- Joins a robot's crank to a plate that carries its counterweight; between them the push rod's bearings run on it.
- Datum: the crank's face. The plate's face is 167 mm away. Each has an 88 mm seat, 8 mm deep.
- Bearings: two taper rollers with 90 mm bores. Their inner rings must slide on by hand and are then clamped between the two faces. Rings, a spacer and shims fill the rest of the 167 mm; the shim at the plate is picked so that the plate clamps the stack.
- Rod load: 57 kN across the pin, 30 mm from the crank's face, swinging both ways.
- Counterweight: 114 kg, centred 75 mm beyond the plate's face and 516 mm off the pin's axis. It must not turn on the pin.
- Enclosed and greased. 300 a year.

The two faces must clamp the bearings, not the pin's own shoulders. So the pin is 183 mm long and bottoms in both seats, while its 90 mm journal is only 166 mm long and stays 0.5 mm clear of each face. The journal is ground to 89.955–89.975 mm and drawn at the middle, 89.965 mm. The bearings' bores may be 0.02 mm under size, so on a journal of 89.99 mm a tight pair would bind by 0.01 mm and not slide on by hand. This one clears the smallest bore by at least 0.005 mm, and the largest by at most 0.045 mm.

Rod and counterweight bend the crank end with 57 × 0.030 + 0.27 = 2.0 kN m, about 35 MPa across the drilled end. Six M12 screws at each end clamp with about 390 kN, and the joint opens only at 390 × 0.088 / 8 = 4.3 kN m.

The weight twists the pin with 0.58 kN m. Two 12 mm spring pins on a 62 mm circle at each end hold 3.2 kN m. It is turned from 42CrMo4, drilled at both ends and ground.

The part in build123d (millimetres):

```python
"""Crank pin, along z from its end in the plate's seat; the crank's face is at z = 175."""

import math
from collections import namedtuple
from build123d import *

def polar(radius, angle, centre=(0, 0)):
    return (centre[0] + radius * math.cos(math.radians(angle)), centre[1] + radius * math.sin(math.radians(angle)))


def bolt_circle(diameter, count, start=0, centre=(0, 0)):
    return [polar(diameter / 2, start + 360 * k / count, centre) for k in range(count)]


LEAD_IN, DRILL_POINT, JIG_POINT, LONG_BORE = 0.8, 140, 118, 100  # a long bore is opened and chamfered from both ends
SLIP = 0.04
PUSH = 0.035  # off the bearings' bore, which may itself be 0.02 under: the journal is ground to 89.955-89.975
Metric = namedtuple("Metric", "pitch clear head key")
METRIC = {3: Metric(0.5, 3.4, 5.5, 2.5), 4: Metric(0.7, 4.5, 7, 3), 5: Metric(0.8, 5.5, 8.5, 4), 6: Metric(1, 6.6, 10, 5),
          8: Metric(1.25, 9, 13, 6), 10: Metric(1.5, 11, 16, 8), 12: Metric(1.75, 13.5, 18, 10), 16: Metric(2, 17.5, 24, 14),
          18: Metric(2.5, 20, 27, 14), 20: Metric(2.5, 22, 30, 17)}  # ISO 4762 and ISO 273
CRANK_DOWEL = (12, 24, 2.5, 2.2)
Taper = namedtuple("Taper", "bore outside width cone cup cone_r cup_r roller rollers angle lean")
CRANK_BEARING = Taper(90, 140, 32, 32, 24, 2, 1.5, 11.8, 26, 15.64, 14.198)
CRANK_SIDES = (-105, -62)
CRANK_SPIGOT = 88
CRANK_PIN_SEAT = 8
PIN_BOLTS = [polar(31, angle) for angle in (0, 45, 135, 180, 225, 315)]
PIN_DOWELS = bolt_circle(62, 2, 90)
CARRIER_FACE = -272
CRANK_JOURNAL = CRANK_BEARING.bore - PUSH
WAYS = {"+X": (1, 0, 0), "-X": (-1, 0, 0), "+Y": (0, 1, 0), "-Y": (0, -1, 0), "+Z": (0, 0, 1), "-Z": (0, 0, -1)}


def spun(*points):
    """A solid of revolution about z through points (radius, z)."""
    with BuildPart() as body:
        with BuildSketch(Plane.XZ):
            with BuildLine():
                Polyline(*points, close=True)
            make_face()
        revolve(axis=Axis.Z)
    return body.part


Cut = namedtuple("Cut", "kind name side points d depth rough through head point reach", defaults=(0, False, None, DRILL_POINT, 0))


def cut(kind, name, side, level, spots, d, depth, **more):
    """A machined feature on the face that looks toward side at that level; spots are given on the other two axes.

    face: takes depth off above the level.   seat: a bore that fits, with its lead-in.   bore: one that only clears.
    groove: for a circlip.   drill, tap, ream: holes; head is the diameter and depth of a screw's counterbore.
    rough is the hole that is there before; reach is how far a tapped hole runs on as a passage."""
    k = "XYZ".index(side[1])
    return Cut(kind, name, side, [(*spot[:k], level, *spot[k:]) for spot in spots], d, depth, **more)


def tapped(name, side, level, spots, size, depth, **more):
    return cut("tap", name, side, level, spots, size, depth, **more)


def pin_holes(name, side, level, spots, pin, **more):
    """Drilled holes for one half of a spring pin."""
    return cut("drill", name, side, level, spots, pin[0], pin[1] / 2 + 0.5, **more)


def pilot_hole(hole):
    """Diameter and full depth of the drill that goes before a tap or reamer."""
    if hole.kind == "tap":
        return hole.d - METRIC[hole.d].pitch, max(hole.depth + 2 * METRIC[hole.d].pitch, hole.reach)
    return (hole.d - 0.2, hole.depth + (0 if hole.point == JIG_POINT else 0.6)) if hole.kind == "ream" else (hole.d, hole.depth)


def machine(cuts):
    """Takes faces, seats and holes out of the part that is being built."""
    for c in cuts:
        r, floor = c.d / 2, -c.depth - c.through
        if c.kind == "face":
            section = [(0, c.depth + 1), (r, c.depth + 1), (r, 0), (0, 0)]
        elif c.kind == "seat":
            far_end = [(r, LEAD_IN - c.depth), (r + LEAD_IN, -c.depth), (r + LEAD_IN, floor)] if c.depth > LONG_BORE else [(r, floor)]
            section = [(0, 0), (r + LEAD_IN, 0), (r, -LEAD_IN), *far_end, (0, floor)]
        elif c.head:
            section = [(0, 0), (c.head[0] / 2, 0), (c.head[0] / 2, -c.head[1]), (r, -c.head[1]), (r, floor), (0, floor)]
        elif c.through or c.kind in ("bore", "groove"):
            section = [(0, 0), (r, 0), (r, floor), (0, floor)]
        else:
            d, depth = pilot_hole(c)
            point = d / 2 / math.tan(math.radians(c.point / 2))
            section = dict.fromkeys([(0, 0), (r, 0), (r, floor), (d / 2, floor), (d / 2, -depth), (0, -depth - point)])
        with Locations(*[Plane(p, z_dir=WAYS[c.side]) for p in c.points]):
            add(spun(*section), mode=Mode.SUBTRACT)


Turned = namedtuple("Turned", "outside inside fillets", defaults=((), ()))  # steps (diameter, length) from z = 0; fillets (diameter, radius)


def contour(steps, inside=False):
    """Points (radius, z) along turned steps, with a chamfer on each edge that stands out and each mouth."""
    out, points, z = -1 if inside else 1, [], 0
    for k, (d, length) in enumerate(steps):
        for at, along, other in ((z, 1, k - 1), (z + length, -1, k + 1)):
            rise = out * (d - steps[other][0]) / 2 if 0 <= other < len(steps) else math.inf
            if d and rise >= (math.inf if inside else 1):
                points += [(d / 2 - out * 0.5, at), (d / 2, at + along * 0.5)][::along]
            else:
                points.append((d / 2, at))
        z += length
    return points


def roots(shape):
    """Radius, z and fillet of each rounded corner in which a step leaves the thicker one before it."""
    diameters = [d for d, _ in shape.outside]
    return [(d / 2, sum(length for _, length in shape.outside[:diameters.index(d)]), radius) for d, radius in shape.fillets]


def turn(shape):
    """Revolves a turned piece."""
    outside = contour(shape.outside)
    inside = contour(shape.inside, True) or [(0, 0), (0, outside[-1][1])]
    add(spun(*outside, *inside[::-1]))
    for _, z, radius in roots(shape):
        fillet(edges().filter_by(GeomType.CIRCLE).filter_by_position(Axis.Z, z - 0.01, z + 0.01).sort_by(SortBy.RADIUS)[0], radius)


CRANK_PIN_L = CRANK_SIDES[0] - CARRIER_FACE + 2 * CRANK_PIN_SEAT
CRANK_PIN = Turned([(CRANK_SPIGOT - SLIP, CRANK_PIN_SEAT + 0.5), (CRANK_JOURNAL, CRANK_PIN_L - 2 * CRANK_PIN_SEAT - 1), (CRANK_SPIGOT - SLIP, CRANK_PIN_SEAT + 0.5)])
CRANK_PIN_CUTS = [c for side, level in (("-Z", 0), ("+Z", CRANK_PIN_L))
                  for c in (tapped("screws", side, level, PIN_BOLTS, 12, 27), pin_holes("dowels", side, level, PIN_DOWELS, CRANK_DOWEL))]
shape = CRANK_PIN
cuts = CRANK_PIN_CUTS

with BuildPart() as piece:
    turn(shape)
    machine(cuts)

result = piece.part
```
